- Takes the twist drive through a robot wrist's bend axis, from a belt pulley to a mitre gear.
- Datum: wrist centre; distances run outward along the shaft.
- Bearings: two flanged 698 (8 × 19 × 6) at 22.5 to 28.5 and 46.5 to 52.5 mm, in one steel sleeve. The outer one goes on the shaft first; the inner one is pushed on last, once the sleeve is in place.
- Mitre gear: bore 8 with a 2 mm keyway, its back at 22.5 mm. Its M4 set screw, at 17.5 mm and a quarter turn from the key, bears on the round shaft. Its mate turns across the centre; keep 8 mm clear.
- Pulley: bore 8 with a 2 mm keyway, from 52.5 to 65.5 mm. Its M3 set screw, at 58.5 mm, bears on the key. A cover begins at 67 mm.
- Peak torque 0.96 N m, about 4,300 rpm, reversing.
- Gear and pulley must slide on by hand.
- Yearly need: 400.

Bearings must sit tight while gear and pulley slide on, so the 55.5 mm shaft has different ground diameters: 8.004 mm under each bearing and 7.98 mm at both ends. Each tight seat is about as long as its bearing, so the inner bearing slides freely until the last 6 mm.

A Ø10 shoulder between the seats locates the outer bearing. At the inner one it stands 0.1 mm back, so the ring cannot be jammed against it.

Two keyseats, 2 mm wide, 8 mm long and 1.2 mm deep, take the drive at gear and pulley. On the 6.8 mm left there, 0.96 N m gives 16 × 960 / (π × 6.8³) = 16 MPa of shear. The bearing bore therefore sets the diameter, not strength. 42CrMo4 is turned from both ends, keyseated, then ground on the seats and ends.

The model, in CadQuery:

```python
"""Cross shaft."""

import cadquery as cq


def steps(*rounds):
    """A stepped profile from (diameter, from, to) rounds."""
    return [(d / 2, level) for d, start, end in rounds for level in (start, end)]


KEYS = {8: (2, 0.8), 11: (4, 1.5), 19: (6, 2.5), 22: (6, 2.5), 38: (5, 1.1), 56: (8, 3)}  # DIN 6885, the low form on 38: width, and height above the shaft
PULLEY_LENGTH = 13
SHAFT_D = 8
SEAT_D = SHAFT_D + 0.004
END_D = SHAFT_D - 0.02
FORE_FLOOR = 47
SMALL_BEARING, BEARING_FLANGE = (8, 19, 6), (22, 1.5)  # F698
MITRE_BACK = 22.5
TRUNNION_END = FORE_FLOOR + 4
PULLEY_Y, SHAFT_START, MITRE_SCREW_Z = TRUNNION_END + BEARING_FLANGE[1], 10, 17.5
CROSS_END = PULLEY_Y + PULLEY_LENGTH
GEAR_END = [(SHAFT_D / 2 - 0.5, SHAFT_START), *steps((END_D, SHAFT_START + 0.5, MITRE_BACK - 0.5))]
INNER_SEAT, CROSS_SEAT = ((start, start + SMALL_BEARING[2]) for start in (MITRE_BACK, PULLEY_Y - SMALL_BEARING[2]))
CROSS_SHOULDER = 10
CROSS_SHAFT = [*GEAR_END, *steps((SEAT_D, MITRE_BACK, INNER_SEAT[1] + 0.1), (CROSS_SHOULDER, INNER_SEAT[1] + 0.1, CROSS_SEAT[0]), (SEAT_D, *CROSS_SEAT),
                                 (END_D, PULLEY_Y + 0.5, CROSS_END - 0.5)), (SHAFT_D / 2 - 0.5, CROSS_END)]
KEY_LENGTH, MITRE_KEY_Z, PULLEY_KEY_Z = 8, MITRE_SCREW_Z - 1, CROSS_END - PULLEY_LENGTH / 2


def keyseat(z):
    """For a square key with round ends."""
    width, height = KEYS[SHAFT_D]
    return cq.Workplane("YZ", origin=(SHAFT_D / 2, 0, z)).slot2D(KEY_LENGTH, width, 90).extrude(height - width)


shaft = (
    cq.Workplane("XZ")
    .polyline([(0, SHAFT_START), *CROSS_SHAFT, (0, CROSS_END)])
    .close()
    .revolve(360, (0, 0), (0, 1))
    .cut(keyseat(MITRE_KEY_Z))
    .cut(keyseat(PULLEY_KEY_Z))
)

result = shaft
```
